Datum: x from the vehicle's centre plane, y from midway between the middle axles (nose negative), z from the ground; mm.
- Closes nose, underside and tail of a sealed hull that fords 300 of water and scrapes over stones.
- Side plates: inner faces at x ±402. Top plate: underside z 496, from y −872 to 1,032.
- Room: y −960 to 1,150.
- Chains inside reach down to z 155, with 5-thick strips under them. Drain plugs stand out 5 below; keep 125 free under them.
- Fittings at both ends (x, z): M20 at (±305, 388) and (0, 410); M30 at (±245, 388). Tail only: 22 mm switch at (−110, 392), M32 socket at (110, 392).
- M16 x 1.5 drains (x, y): (0, −560), (351, −488), (−351, 488).
- Chain walls stand on the floor from x ±295 to ±300. Between them, cross members 20 wide and 30 high are welded across it at y −342, 342, 632 and 880.
- Tow eyes at x ±188, z 388, both ends, 76 high at the root: 6 kN each.
- 30 a year.

Water and stones work on this piece, so I want no seam across it. One 4 mm sheet of S355, 804 wide, is laser-cut with all its holes and folded six times at an inner radius of 6. Its edges are then welded to the neighbours.

The floor's underside is at z 145. Its inside, at 149, leaves 1 over the strip's 5 under the chain, and 140 stay free below the drain plugs.

Nose and tail stand upright from z 338 to 448, which gives lamps, sensors and switch a flat face. Below that, the panels slope back 142 over a height of 193, so a bank slides under them. Above, a short 45° fold meets the top plate.

A tow eye's 76 root covers most of the 110 between two folds, so the pull reaches the stiff corners quickly. A pull test must confirm that 4 mm is enough there.

The M16 x 1.5 drain holes are cut at 14.5 and tapped in the sheet. The one at (0, −560) empties only the pocket ahead of the first cross member, and alone it would leave water up to 30 deep in the four pockets behind it. So each of these has its own drain too, at (0, 0), (0, 487), (0, 756) and (0, 910). With the two in the chain bays that makes seven, and the hull takes four more plugs than the brief's three drains do.

CAD program (OpenSCAD, mm):

```openscad
// Belly. Nose panel, floor and tail panel, folded from one sheet.

$fn = 96;

SIDES = [1, -1];  // left, right
AXLE_PITCH = 488;
// half the hull's width, thickness of side plates and of this sheet, inner bend radius
HULL_U = 410;
SIDE_T = 8;
SKIN_T = 4;
SKIN_BEND = 6;
INSIDE_U = HULL_U - SIDE_T;
NOSE_Y = -920;
HULL_L = 2000;
BELLY_Z = 145;
CHIN_Z = 338;
BROW_Z = 448;
HULL_TOP = 500;
UNDERCUT = 142;
TAIL_Y = NOSE_Y + HULL_L;
UNDER_TOP = HULL_TOP - SKIN_T;
BROW = UNDER_TOP - BROW_Z;
HULL_LINE = [[NOSE_Y + BROW, UNDER_TOP], [NOSE_Y, BROW_Z], [NOSE_Y, CHIN_Z], [NOSE_Y + UNDERCUT, BELLY_Z],
             [TAIL_Y - UNDERCUT, BELLY_Z], [TAIL_Y, CHIN_Z], [TAIL_Y, BROW_Z], [TAIL_Y - BROW, UNDER_TOP]];
WALL_U = 295;
WALL_T = 5;
BAY_U = (INSIDE_U + WALL_U + WALL_T) / 2;
LAMP_X = 305;
LAMP_Z = 388;
CAMERA_Z = 410;
SONAR_X = 245;
SONAR_Z = 388;
// tail fittings
STOP_X = -110;
CHARGE_X = 110;
TAIL_Z = 392;
function panel(size) = size + 0.3;  // holes for fittings with a lock nut; 22.3 is that of IEC 60947-5-1
DRAINS = [for (y = [-560, 0, 487, 756, 910]) [0, y], [BAY_U, -AXLE_PITCH], [-BAY_U, AXLE_PITCH]];  // one for each pocket between the cross members, and one for each chain bay

ALONG_Y = [90, 0, 0];

function unit(v) = v / norm(v);
function left_of(a, b) = let (way = unit(b - a)) [-way.y, way.x];

// The arc of a left turn at p, on the face that lies depth inside the outer one.
function bend_arc(a, p, b, outer_r, depth) =
    let (
        back = unit(a - p),
        on = unit(b - p),
        half = acos(back * on) / 2,
        middle = p + unit(back + on) * outer_r / sin(half),
        start = atan2(-back.y, -back.x) - 90,
        sweep = 180 - 2 * half,
        steps = ceil(sweep * $fn / 360)
    )
    [for (i = [0 : steps])
        let (angle = start + sweep * i / steps)
        middle + (outer_r - depth) * [cos(angle), sin(angle)]];

// One face of a bent sheet, depth inside the outer one.
function sheet_face(points, outer_r, depth) =
    let (last = len(points) - 1)
    [
        points[0] + depth * left_of(points[0], points[1]),
        for (k = [1 : last - 1])
            each bend_arc(points[k - 1], points[k], points[k + 1], outer_r, depth),
        points[last] + depth * left_of(points[last - 1], points[last])
    ];

// The section of a bent sheet. The metal lies left of the points, and all bends turn left; bend is the inner radius.
module folded(points, t, bend) {
    near = sheet_face(points, bend + t, 0);
    far = sheet_face(points, bend + t, t);
    polygon(concat(near, [for (i = [len(far) - 1 : -1 : 0]) far[i]]));
}

// Round holes, each centred on its place.
module holes(diameter, places, length = 60, rotation = [0, 0, 0]) {
    for (place = places)
        translate(place)
            rotate(rotation)
                cylinder(d = diameter, h = length, center = true);
}

difference() {
    rotate([90, 0, 90])
        linear_extrude(2 * INSIDE_U, center = true)
            folded(HULL_LINE, SKIN_T, SKIN_BEND);
    holes(panel(20), [for (y = [NOSE_Y, TAIL_Y], p = [[-LAMP_X, LAMP_Z], [0, CAMERA_Z], [LAMP_X, LAMP_Z]]) [p[0], y, p[1]]], 20, ALONG_Y);
    holes(panel(22), [[STOP_X, TAIL_Y, TAIL_Z]], 20, ALONG_Y);
    holes(panel(32), [[CHARGE_X, TAIL_Y, TAIL_Z]], 20, ALONG_Y);
    holes(panel(30), [for (y = [NOSE_Y, TAIL_Y], s = SIDES) [s * SONAR_X, y, SONAR_Z]], 20, ALONG_Y);
    holes(16, [for (p = DRAINS) [p.x, p.y, BELLY_Z]], 20);
}
```
